The cap of a robot joint has a round opening in its middle, and round that a loose trim ring that hides three screws. One more piece must close the opening and hold the ring down.

Heights in mm above the underside of the lip round the opening:
- The opening is Ø51.2 and runs from 0 to 2.7.
- The ring offers a seat from Ø55 to Ø60 at 5.7, with a wall rising round it. Foam under the ring pushes it up lightly.
- The cap's rim is at 10.1; nothing should stand above it.
- A circuit board lies 11.3 below the lip; the tallest connector on it ends 4.3 below the lip.
- It goes on by hand. It comes off with a suction cup, because no slot or screw may show.
- It has to survive repeated opening for service.
- Yearly need: 900.

With no visible fastener allowed, the disc snaps in. PC-ABS is tough enough for tongues that flex at every service, and injection moulding forms dome and tongues in one shot.

The disc is Ø59.6, 0.2 mm clear of the ring's wall all round, and rests on the ring's seat. Its 1.5 mm wall domes up by 3 mm, which leaves the crown 1.4 mm under the cap's rim.

Six tongues, 5 mm wide and 1 mm thick, reach through the opening and end 1.65 mm below the lip, 2.65 mm above the tallest connector on the board. Each has a barb that catches 0.35 mm under the lip. Passing it bends the tongue by as much over about 6.1 mm: 1.5 × 1 × 0.35 / 6.1² = 1.4 % strain, modest for this plastic. But this stretches the tongue's outer side, and in a sharp corner at the brim the strain could be more than double, and repeated opening might crack the tongues. So that corner has a radius of 0.5 mm, like the one inside; the ring begins 1.9 mm further out and leaves room for it. The barb's upper face slopes at about 45°, so a straight pull releases it. The pull is estimated at 50 N and still has to be tested with the suction cup.

The part in CadQuery (millimetres):

```python
"""Large centre disc. Z points out of the cap; the underside of the lip round the opening lies at z = 124.9."""

import math
import cadquery as cq

MELT_RADIUS = 0.5  # in the inside corners of moulded pieces


def spaced(count, first=0.0):
    return [first + 360 * k / count for k in range(count)]


BOARD = 1.6
r, seat, crown, skirt_r, tongue = 29.8, 130.6, 133.6, 25.6, 5
board, post = 112, 12
floor = board + BOARD + post  # the cap's underside, where it sits on the posts
DISC_WALL, TONGUE, BARB = 1.5, 1, 0.35  # six tongues hold a centre disc; by estimate they snap in with 25 N and let go at 50 N to a suction cup
CATCH = (1.1, 0.7)  # the lip under a cap's floor that the tongues catch on: wide, high
TAPER = 2

# From the brim down over the barb
skirt, catch = skirt_r - 0.02, floor - CATCH[1] - 0.05
outside = [(skirt, seat), (skirt, catch), (skirt_r + BARB, catch - BARB), (skirt - 0.2, catch - 1.6)]
edge, root, tip = (r - 0.1, seat + 1), (skirt_r - TONGUE - 0.05, seat), outside[-1][1]
foot = (skirt_r - TONGUE + 0.05, tip)


def dome_radius(top, end):
    """Of an arc that leaves the axis level at this height."""
    drop = top - end[1]
    return (end[0] ** 2 + drop**2) / (2 * drop)


def on_dome(top, radius, x):
    return (x, top - radius + math.sqrt(radius**2 - x**2))


under = crown - DISC_WALL
outer_radius, inner_radius = dome_radius(crown, edge), dome_radius(under, root)

# The rounding between a tongue's inner side and the dome
dome_centre = cq.Vector(0, under - inner_radius, 0)
up = (cq.Vector(*root, 0) - cq.Vector(*foot, 0)).normalized()
inward = cq.Vector(-up.y, up.x, 0)
start = cq.Vector(*root, 0) + inward * MELT_RADIUS - dome_centre
along = start.dot(up)
rise = -along + math.sqrt(along**2 - start.dot(start) + (inner_radius - MELT_RADIUS) ** 2)
centre = dome_centre + start + up * rise
outward = (centre - dome_centre).normalized()
on_tongue = centre - inward * MELT_RADIUS
between = centre + (outward - inward).normalized() * MELT_RADIUS
on_underside = centre + outward * MELT_RADIUS

bulge = MELT_RADIUS * (1 - math.sqrt(0.5))
disc = (
    cq.Workplane("XZ")
    .moveTo(0, crown)
    .threePointArc(on_dome(crown, outer_radius, edge[0] / 2), edge)
    .lineTo(r, seat)
    .lineTo(skirt + MELT_RADIUS, seat)
    .threePointArc((skirt + bulge, seat - bulge), (skirt, seat - MELT_RADIUS))
    .lineTo(*outside[1])
    .lineTo(*outside[2])
    .lineTo(*outside[3])
    .lineTo(*foot)
    .lineTo(on_tongue.x, on_tongue.y)
    .threePointArc((between.x, between.y), (on_underside.x, on_underside.y))
    .threePointArc(on_dome(under, inner_radius, on_underside.x / 2), (0, under))
    .close()
    .revolve(360, (0, 0, 0), (0, 1, 0))
)

# The gaps between the tongues
half = tongue / 2
half_at_brim = half + (seat - tip) * math.tan(math.radians(TAPER))
one_tongue = (
    cq.Workplane("YZ", origin=(skirt_r - 4, 0, 0))
    .polyline([(-half, tip), (half, tip), (half_at_brim, seat), (-half_at_brim, seat)])
    .close()
    .extrude(8)
)
gaps = cq.Workplane("XY", origin=(0, 0, tip)).circle(skirt_r + 2).circle(skirt_r - 3).extrude(seat - tip)
for angle in spaced(6):
    gaps = gaps.cut(one_tongue.rotate((0, 0, 0), (0, 0, 1), angle))

result = disc.cut(gaps)
```
